A folding drone arm is held level by a small latch, worked by a thumb. Please design the lever. Its 4 mm pin is the datum; x runs outward, z up.

The lever sits between lugs 12.4 mm apart, over a floor at z = -4.5. On the moving arm a ridge runs from x = 7.3 to x = 14, its top at z = 2. The lever must drop behind it by itself as the arm rises, and let go after 20 degrees of turn.

A coil spring, 6 mm outside and of 0.8 mm wire, stands at x = -9.5. It reaches up to z = 5 and pushes with 11 N latched, 26 N open. Further in, a sleeve's top lies at z = -7, and a 6 mm screw head at x = -20 rises to z = -4.3.

A hard landing pulls the ridge outward with 700 N. Spray and gloves are normal. Yearly need: 6,000.

The 700 N must not open the latch, so the hook bears between z = -1.5 and z = 2, level with the pin. The pull then has almost no lever to turn it.

Die-cast A380 suits 6,000 small, stiff levers a year. The bar over the ridge is 4 mm thick and 12 mm wide. The pull acts about 4 mm below its middle, giving 700 x 4 / 32 mm³ = 88 MPa in bending plus 15 MPa direct, below a yield of about 160.

The hook's face stands at x = 14.35, which leaves 0.35 mm of play. Its nose slopes, so the rising ridge lifts it. At 20 degrees its tip clears the ridge by 1.5 mm.

A heel rests on the floor when latched. A tapered stud centres the spring. The knob sits 28 mm behind the pin, where 26 x 9.5 / 28 = 9 N of thumb force holds it open. The pin hole is cored, then drilled to 4.1 mm. Paint keeps the spray off.

The model, in CadQuery:

```python
"""Lock lever. A hook about its pin on the y axis. It rests on its heel, the rising arm lifts it by its ramp, and a thumb on the knob frees it."""

from math import radians, tan
import cadquery as cq

DRAFT = 1
HINGE_PLAY = 0.2
LOCK_X = -7
LOCK_Z = 28
LOCK_FLOOR = 23.5
LOCK_HOLE = 4.1
LEVER_HALF = 6
HANDLE_HALF = 4.5
HANDLE_Z = 5
HANDLE_T = 3
KNOB_AT = (-28, 7)
KNOB_R = 4
CATCH_R, CATCH_TOP, HOOK_DEPTH, HOOK_T, HOOK_PLAY, HOOK_NOSE = 14, 2, 3.5, 4, 0.35, 19  # the hook bears in line with its pin, so that no load lifts it
SPRING_X = -9.5
SPRING_D = 6
SPRING_WIRE = 0.8
DOWN = (0, 0, -1)


def rod(at, way, d, length, taper=0):
    """A round boss or hole from a point; the taper narrows it."""
    at, way = cq.Vector(*at), cq.Vector(*way)
    if taper:
        solid = cq.Solid.makeCone(d / 2, d / 2 - length * tan(radians(taper)), length, at, way)
    else:
        solid = cq.Solid.makeCylinder(d / 2, length, at, way)
    return cq.Workplane(obj=solid)


def cheeks(points, half):
    """An outline in x and z, drawn out to both sides with draft."""
    middle = cq.Wire.makePolygon([cq.Vector(x, z, 0) for x, z in points], close=True)
    end = middle.offset2D(-half * tan(radians(DRAFT)), "intersection")[0].translate(cq.Vector(0, 0, half))
    side = cq.Workplane(obj=cq.Solid.makeLoft([middle, end])).rotate((0, 0, 0), (1, 0, 0), 90)
    return side.mirror("XZ", union=True)


drilled = True

heel, face, tip, under = LOCK_FLOOR - LOCK_Z, CATCH_R + HOOK_PLAY, CATCH_TOP - HOOK_DEPTH, CATCH_TOP + HINGE_PLAY
throat, back, (knob_x, knob_z) = -LOCK_X - 0.4, under + HOOK_T, KNOB_AT

hook = cheeks([(0, heel), (5.2, heel), (throat, -1), (throat, under), (face, under), (face, tip), (face + 1.2, tip), (HOOK_NOSE, under + 0.6), (HOOK_NOSE, back - 0.6), (HOOK_NOSE - 0.6, back),
               (-5.5, back), (-4.2, -1.2), (-2.5, -3.6)], LEVER_HALF)
handle = cheeks([(knob_x, HANDLE_Z), (-2, HANDLE_Z), (1, back - 0.5), (-7, HANDLE_Z + HANDLE_T), (knob_x, HANDLE_Z + HANDLE_T)], HANDLE_HALF)
part = hook.union(handle)
part = part.union(rod((SPRING_X, 0, HANDLE_Z + 0.5), DOWN, SPRING_D - 2 * SPRING_WIRE - 0.4, 3.5, taper=8))
for side in (-1, 1):
    part = part.union(rod((knob_x, 0, knob_z), (0, side, 0), 2 * KNOB_R, LEVER_HALF, taper=DRAFT))
    for at in [(knob_x, 0, knob_z), (0, 0, 0)]:
        part = part.cut(rod(at, (0, side, 0), LOCK_HOLE - 1, LEVER_HALF, taper=-3))
if drilled:
    part = part.cut(rod((0, -LEVER_HALF, 0), (0, 1, 0), LOCK_HOLE, 2 * LEVER_HALF))

result = part
```
